This part closes the plain end of a mesh cable tray and locks the next length's coupler, which is lowered in from above.

Take y from the tray's middle and z from its underside. Seven long wires, 3.9 mm round in stainless 304, join it with axes 3.6 mm outside its own: floor y ±20, z 1.95; back y 36.05, z 17.5, 59 and 109; front y -36.05, z 44 and 94.

The coupler straddles the part with a slot 4.1 mm wide. Its 3.9 mm fingers run along the tray, and the upper two come to rest at y 28.05, z 109 and y -28.05, z 94. Lower fingers in the same two walls must get past first; the walls give sideways. Once home, the coupler must withstand 425 N of lift, possibly all on one side. The back finger rises more than the front as the joint twists.

Keep 40 mm of width open for cables, and stay below z 118 at the back and 104 at the front. It is washed down with detergent. 20,000 a year.

The coupler comes from above, so this is a U with an open top, bent from 3.9 mm wire. That fits the 4.1 mm slot with 0.2 mm to spare. Stainless 304 welds to the like wires around it.

The lock is the wire itself: both tips turn inward as hooks, 8.5 mm long at the back and 9 mm at the front. They stand 0.6 mm above the back finger and 0.3 mm above the front one, since the back rises more. With all the lift on one hook, 4.4 mm from its leg, the stress is 425 x 4.4 / 5.82 = 321 MPa. Lightly drawn wire yields at 650 MPa, but the weld at z 109 is right at the foot of the bend and softens it towards annealed 304, about 205 MPa. So at full lift the root yields at its surface and may take a slight set. It does not fold: with the whole section yielding, it needs 425 x 4.4 / 9.89 = 189 MPa, which leaves only 8% in hand.

Each tip has a 45 degree bevel of 3.4 mm on top, so that descending fingers push the walls apart. The bevels end at y 27.35 and -26.85, so the coupler's walls must be squeezed in on the way down, about 2.6 mm from where they seat, for the fingers to land on the slopes and not on the flats behind. The bevel stops short of the seated finger's centre, where the hook keeps its full thickness.

A die strikes the hooks, the two floor corners are bent, and the bevels are ground last. Their edges still need breaking.

The part in build123d (millimetres):

```python
"""End wire, drawn flat: x and y of the solid are the tray's y and z."""

from build123d import *

WIRE = 3.9
CORNER_R, JOGGLE_R = 6, 4
DEBURR = 0.3  # chamfer on cut ends
SET_DOWN = 0.8
UPSET = 0.5  # last part of the set-down, not drawn: the wires are sized to give the section after it
LAYER = WIRE - SET_DOWN + UPSET  # between the axes of crossing wires
HEIGHT, WIDTH = 125, 75
FRONT_HEIGHT, FLANGE_WIDTH = 96, 40
OVERHANG = 2.5  # cross wires past their outermost welds
WALL_Y = (WIDTH - WIRE) / 2 + UPSET
FLOOR_Z = WIRE / 2
FLANGE_Z = HEIGHT - WIRE / 2 + 2 * UPSET
WALL_PITCH = 50
BACK_MID_Z = 59
BACK_TOP_Z = BACK_MID_Z + WALL_PITCH
FRONT_END_Z = FRONT_HEIGHT + UPSET
RIM_Z = FRONT_END_Z - OVERHANG
FLANGE_END_Y = WIDTH / 2 - FLANGE_WIDTH
BACK_HOOK, FRONT_HOOK = 8.5, 9  # its tips turn in over that coupler's upper fingers: the lock against lift
BACK_PLAY, FRONT_PLAY = 0.6, 0.3  # over those fingers; the back one rises as the joint twists under load
BEVEL = 3.4  # x 45 degrees on top of each tip: the fingers' lead-in


def cross_path():
    """Corners (y, z) of a cross wire, from the flange round to the rim."""
    y, low, top = WALL_Y - LAYER, FLOOR_Z + LAYER, FLANGE_Z - LAYER
    return [(FLANGE_END_Y, top), (y, top), (y, low), (-y, low), (-y, FRONT_END_Z)]


def end_path():
    """Corners (y, z) of the end wire, from the tip of the back hook round to the tip of the front one."""
    y, back, front = WALL_Y - LAYER, BACK_TOP_Z + WIRE + BACK_PLAY, RIM_Z + WIRE + FRONT_PLAY
    return [(y - BACK_HOOK, back), (y, back), *cross_path()[2:4], (-y, front), (FRONT_HOOK - y, front)]


def bend_radii(corners):
    legs = [Vector(b) - Vector(a) for a, b in zip(corners, corners[1:])]
    return [CORNER_R if round(a.get_angle(b)) == 90 and min(a.length, b.length) > 2 * CORNER_R else JOGGLE_R
            for a, b in zip(legs, legs[1:])]


def bent_wire(corners):
    with BuildPart() as wire:
        with BuildLine() as axis:
            FilletPolyline(*corners, radius=bend_radii(corners))
        with BuildSketch(Plane(corners[0], z_dir=Vector(corners[1]) - Vector(corners[0]))):
            Circle(WIRE / 2)
        sweep(path=axis.wire())
        chamfer(wire.faces().filter_by(GeomType.PLANE).edges(), DEBURR)
    return wire.part


corners = end_path()
with BuildPart() as wire:
    add(bent_wire(corners))
    with BuildSketch():
        with Locations(corners[0], corners[-1]), Locations((0, WIRE / 2)):
            RegularPolygon(BEVEL, 4)
    extrude(amount=WIRE, both=True, mode=Mode.SUBTRACT)

result = wire.part
```
